Two of these moving blades, one on each side, bridge a pair of fixed knives in a rotary switch. The knives are 8 thick and 24 wide, with edges rounded to R2 and round inner ends centred 84 from the rotor's axis. Their terminals, 32 across, begin at 98 from the axis, and the blades must swing past them.

Each pair lies in a rotor slot 30.4 wide, which ends 48 from the axis on both sides. Two M6 bolts at 56 either side of the axis, with springs of 90 N, clamp it over spacers that leave 7 between the blades. Before it meets the knives, the pair can float 0.8 to each side in the slot, and lengthwise until the bolts' nuts, 10 across flats, meet the rotor.

A pair carries 630 A continuously, 20 kA for 3 s and 50 kA peak, in SF6 gas. The blades run on to the knives edge first, at speed. Quantity: 4800 a year.

Current and a clean entry on to the knives set this part. It is cut from 6 mm copper sheet and silvered for the sliding contact.

At 30 wide it fills the rotor's slot with 0.4 of play. The weakest section is at the 6.2 bolt holes: 630 / (2 × 23.8 × 6, less the rounded edges) = 2.3 A/mm². Over 3 s at 20 kA, the full section sees 57 A/mm².

The length is 186, so with the pair centred the tips run at 93 from the axis: 5 inside the terminals, and 21 over the knives, whose ends begin at 72. The ends are full rounds.

The pair's slide sets this length. Only the nuts at 56 stop the pair lengthwise, and with a flat toward the rotor they let it slide 56 − 5 − 48 = 3. One tip then runs at 96, still 2 inside the terminals, while the other keeps 18 over its knife. With a length of 190 the first would run at 98 and strike a terminal.

The pair must spread from 7 to 8, which is 0.5 a side. It may also lie aslant, 0.8 off centre at the slot's ends and so 0.8 × 84 / 48 = 1.4 at the knives: 1.9 in all. All outer edges are therefore rounded to R2, like the knives' own, so that the knife always meets a slope and never a corner.

The part in OpenSCAD (millimetres):

```openscad
// Blade. Its rounded edges find the knives wherever the pair floats in the rotor.

$fn = 96;

BLADE = [186, 30, 6];
BLADE_BOLT_R = 56;
EDGE_R = 2;

eps = 0.01;

// A disc with both rims rounded, standing on z = 0.
module rounded_disc(d, h, r) {
    rotate_extrude()
        hull() {
            square([d / 2 - r, h]);
            for (y = [r, h - r])
                translate([d / 2 - r, y])
                    circle(r);
        }
}

module holes(start, end, d, places) {
    for (p = places)
        translate([p[0], p[1], start - eps])
            cylinder(d = d, h = end - start + 2 * eps);
}

module blade() {
    difference() {
        hull()
            for (side = [-1, 1])
                translate([side * (BLADE[0] - BLADE[1]) / 2, 0, 0])
                    rounded_disc(BLADE[1], BLADE[2], EDGE_R);
        holes(0, BLADE[2], 6.2, [[-BLADE_BOLT_R, 0], [BLADE_BOLT_R, 0]]);
    }
}

blade();
```
